Please design the frame round the filling mouth of a chiller's bath. A flask 120 mm across goes through it, and a loose lid rests on it.

Take the mouth's centre on the deck's upper face as datum.

- Deck: 1 mm stainless sheet with an opening 139 mm wide and 140 mm long, corners R35.5 in front and R8.5 behind. The frame stays on it for good and covers this edge.
- Lid: 152 × 153 mm, about 0.7 N with its handle. A rib under it, 132.7 mm wide and 133.7 mm long, enters the mouth by 5 mm and has to be guided front to rear.
- Bath: its highest level is 14.3 mm below the datum. Liquid running over the front or rear edge should fall into the bath, not creep along the deck's underside.

It meets water, ethanol and glycol at -20 °C, mild detergent and knocks from glassware. 2,000 a year are needed.

Since the frame stays on a stainless deck and meets the same liquids, it is 1 mm stainless 304 too. It is laser cut, brushed, bent and spot-welded on. The ring is 168 × 169 mm outside and 138 × 139 mm inside, which gives a lap of 14.5 mm for the welds and a seat 7 mm wide under the lid's edge.

Two lips turn down, one in front and one behind. They end 14 mm below the deck's face, just above the highest level, so what runs over them drips into the bath. The front lip is 56 mm wide and the rear one 118 mm: each fits on the straight part of its edge, between the corner curves, where sheet can be bent. The curves, and the straight edge beside each lip (6 mm at each end in front, 2 mm behind), stay bare. What runs over there can creep along the deck's underside as far as the gasket on the bath's rim, where it drips into the bath. There the frame as drawn misses the brief. Once it is welded on, a bead of neutral-cure silicone 5 mm high must be laid under the deck's edge on each side, from behind the front lip to behind the rear one, so that the liquid drips off at the mouth.

The lips stand 135 mm apart. The flask still passes, and the lid's rib has about 0.65 mm of play at each end. Their lower corners are rounded to R6 and the cut edges broken by 0.2 mm, as hands and glass pass here.

CAD program (build123d, mm):

```python
"""Mouth frame."""

from itertools import pairwise
from build123d import *

SIDE = Plane.YZ
CUT = Mode.SUBTRACT
SKIN = 1
EDGE = 0.2  # the break that brushing the blanks gives the cut edges which a hand meets
MOUTH = (138, 139, 35, 8)
MOUTH_FRAME = (168, 169, 50, 16)


def strip(plane, path, span, t=SKIN, r=None):
    """Sheet that lies to the left of a path and is bent at each corner; span: its two edges on the third axis."""
    r, points = r or t, [Vector(p) for p in path]
    lefts = [(b - a).normalized().rotate(Axis.Z, 90) for a, b in pairwise(points)]
    sides = list(zip(lefts[:1] + lefts, lefts + lefts[-1:]))
    backs = [p + (a + b) * (t / (1 + a.dot(b))) for p, (a, b) in zip(points, sides)]
    start, end = sorted(v * sum(plane.z_dir) for v in span)
    with BuildPart() as sheet:
        with BuildSketch(plane.offset(start)) as section:
            Polygon(*points, *backs[::-1], align=None)
            for p, q, (a, b) in list(zip(points, backs, sides))[1:-1]:
                outer, inner = (p, q) if a.cross(b).Z > 0 else (q, p)
                fillet(section.vertices().sort_by_distance(outer)[0], r + t)
                fillet(section.vertices().sort_by_distance(inner)[0], r)
        extrude(amount=end - start, dir=plane.z_dir)
    return sheet.part


def break_edges(sheet, edge, t=SKIN):
    """A chamfer, swept along each edge where a face of the sheet meets a cut side, which is t wide."""
    if not edge:
        return
    sides, wedges = sheet.faces().filter_by(lambda face: 2 * face.area < t * face.outer_wire().length), []
    skins = {rim: face for face in sheet.faces() - sides for rim in face.edges()}
    for side in sides:
        for rim in side.edges().filter_by(lambda rim: rim in skins):
            p = rim @ 0
            a, b = (face.normal_at(p) * edge / 2 for face in (side, skins[rim]))
            wedges.append(Solid.sweep(Face(Wire.make_polygon([p + a - 3 * b, p + a + b, p + b - 3 * a])), rim))
    add(wedges, mode=CUT)


def d_shape(width, length, front, rear, inset=0):
    """The outline of lid and mouth: wide corners in front, tight ones behind."""
    with BuildSketch() as outline:
        Rectangle(width - 2 * inset, length - 2 * inset)
        fillet(outline.vertices().group_by(Axis.Y)[-1], max(rear - inset, 3))
        fillet(outline.vertices().group_by(Axis.Y)[0], front - inset)
    return outline.sketch


edge = EDGE

y, drop = MOUTH[1] / 2, -14
with BuildPart() as frame:
    with BuildSketch():
        add(d_shape(*MOUTH_FRAME))
        add(d_shape(*MOUTH), mode=CUT)
    extrude(amount=SKIN)
    add(strip(SIDE, [(y + 5, SKIN), (y - 2 * SKIN, SKIN), (y - 2 * SKIN, drop)], (-59, 59)))
    add(strip(SIDE, [(2 * SKIN - y, drop), (2 * SKIN - y, SKIN), (-y - 5, SKIN)], (-28, 28)))
    fillet(frame.edges().filter_by(Axis.Y).group_by(Axis.Z)[0], 6)
    break_edges(frame, edge)

result = frame.part
```
